- Datum: the vertical swing pin of a floor robot's trailing squeegee; x forward, y left; z 0 is the top of the squeegee's plastic cover, on which this part lies.
- Job: link the squeegee to that pin, and let it go to the rear if it catches on something.
- Pin: M8 thread at the origin. The arm above slides on a 44 mm disc round it.
- Swing stop: M6 screw at x −30. Centring spring: M5 anchor at x −114.
- Squeegee: two M6 hand knobs, star 32 across, at x −143, y ±70.
- Suction: 32 mm port in the cover at x −147, y 0; a 38 mm hose tail, welded to this part, stands above it.
- Loads: 4 kg squeegee; a snag of 325 N to the rear at floor level, 56 mm below this part's middle, or 110 N m about the pin.
- Cleaners remove the squeegee by hand. Always wet. 200 a year.

Letting go to the rear is the point of this part. The knobs therefore sit in 9 mm slots that are open at the rear edge, so a caught squeegee can slide out once it overcomes their grip. That force has to be tested, because a snag at the floor also tips the squeegee, which can make it bind.

Clamped straight onto the plate and turned to only 1 N m, each M6 knob would press with about 830 N; at a friction of 0.2 on both faces of the plate the two would hold some 670 N, twice the snag of 325 N, and the squeegee would stay on. Each knob therefore tightens on an 8 mm tube, which passes through slot and cover and stands on the squeegee's bar. Only a spring round the tube presses on the plate, with 200 N however hard the knob is turned. The two then hold some 160 N, four times the squeegee's weight, and even at twice that friction only 320 N.

The knobs' designer is asked for M6 × 40 studs, each with a stainless tube 8 × 1, 30 mm long, bonded on, and a stainless spring 17 mm across that grips the knob's boss and is squeezed from 27 to 20 mm. The cover's designer is asked for 11 mm knob holes, so that the plastic has room to grow round the tubes.

The plate is 8 mm stainless 304, thick enough to take the M8, M6 and M5 threads directly. It is 170 mm wide at the knobs, which leaves 10.5 mm of metal outside each slot, and narrows to about 50 mm at the pin. A 60 mm radius on each side blends the two widths.

The weakest section outside the sliding disc is at the stop screw, 57 mm wide less its 6 mm hole. The snag bends it with 325 × 56 = 18 N m, and 18,200 / 544 mm³ gives 33 MPa. A snag at the squeegee's tip also turns the plate against the stop screw with 110 N m; on edge the section has 4,330 mm³, which adds 25 MPa. Together that is nearly 60 MPa, against a yield of about 210 MPa.

Everything is flat, so it is laser cut, with the three threads tapped in a jig. The 32 mm port matches the cover's.

CAD program (build123d, mm):

```python
"""Swing plate. The knobs sit in open slots and press through springs, so that a caught squeegee can pull out to the rear."""

from build123d import *

SIDES = (-1, 1)  # right, left
KNOB_SLOT = 9  # passes the 8 mm tube on each knob's M6 stud
SWING_T = 8
PORT_X = -147
PORT_D = 32
KNOBS = [(-143, s * 70) for s in SIDES]
STOP_R = 30
SPRING_X = (-53, -114)
Z = Vector(0, 0, 1)
DOWN = (Align.CENTER, Align.CENTER, Align.MAX)
CUT = Mode.SUBTRACT


def both_halves(half):
    """The corners of an outline that is symmetric about the x axis."""
    return [*half, *((x, -y, *r) for x, y, *r in reversed(half))]


def span(middle, width):
    return middle - width / 2, middle + width / 2


def block(xs, ys, zs, mode=Mode.ADD):
    with Locations(tuple(sum(v) / 2 for v in (xs, ys, zs))):
        Box(*(abs(b - a) for a, b in (xs, ys, zs)), mode=mode)


def holes(diameter, points, z=0, depth=None):
    """Upright holes: down from z to a depth, or right through."""
    with Locations(*[(x, y, z) for x, y in points]):
        Cylinder(diameter / 2, depth or 4000, align=DOWN if depth else (Align.CENTER,) * 3, mode=CUT)


def outline(corners):
    """A flat face through corners (u, v) or (u, v, radius)."""
    face = Face(Wire.make_polygon([c[:2] for c in corners]))
    for u, v, radius in (c for c in corners if len(c) > 2):
        face = face.fillet_2d(radius, [face.vertices().sort_by_distance((u, v, 0))[0]])
    return face if face.normal_at().Z > 0 else -face


def upward(face, z0, z1, mode=Mode.ADD):
    """Extrudes a plan (x, y) from z0 to z1."""
    extrude(Pos(0, 0, z0) * face, amount=z1 - z0, dir=Z, mode=mode)


with BuildPart() as plate:
    upward(outline(both_halves([(PORT_X - 27, 50, 20), (KNOBS[1][0] - 14, KNOBS[1][1] + 15, 10), (KNOBS[1][0] + 16, KNOBS[1][1] + 15, 10), (-70, 32, 60), (22, 24, 18)])), 0, SWING_T)
    holes(8, [(0, 0)])
    holes(PORT_D, [(PORT_X, 0)])
    holes(KNOB_SLOT, KNOBS)
    for x, y in KNOBS:
        block((x - 40, x), span(y, KNOB_SLOT), (0, SWING_T), CUT)
    holes(6, [(-STOP_R, 0)])
    holes(5, [(SPRING_X[1], 0)])

result = plate.part
```
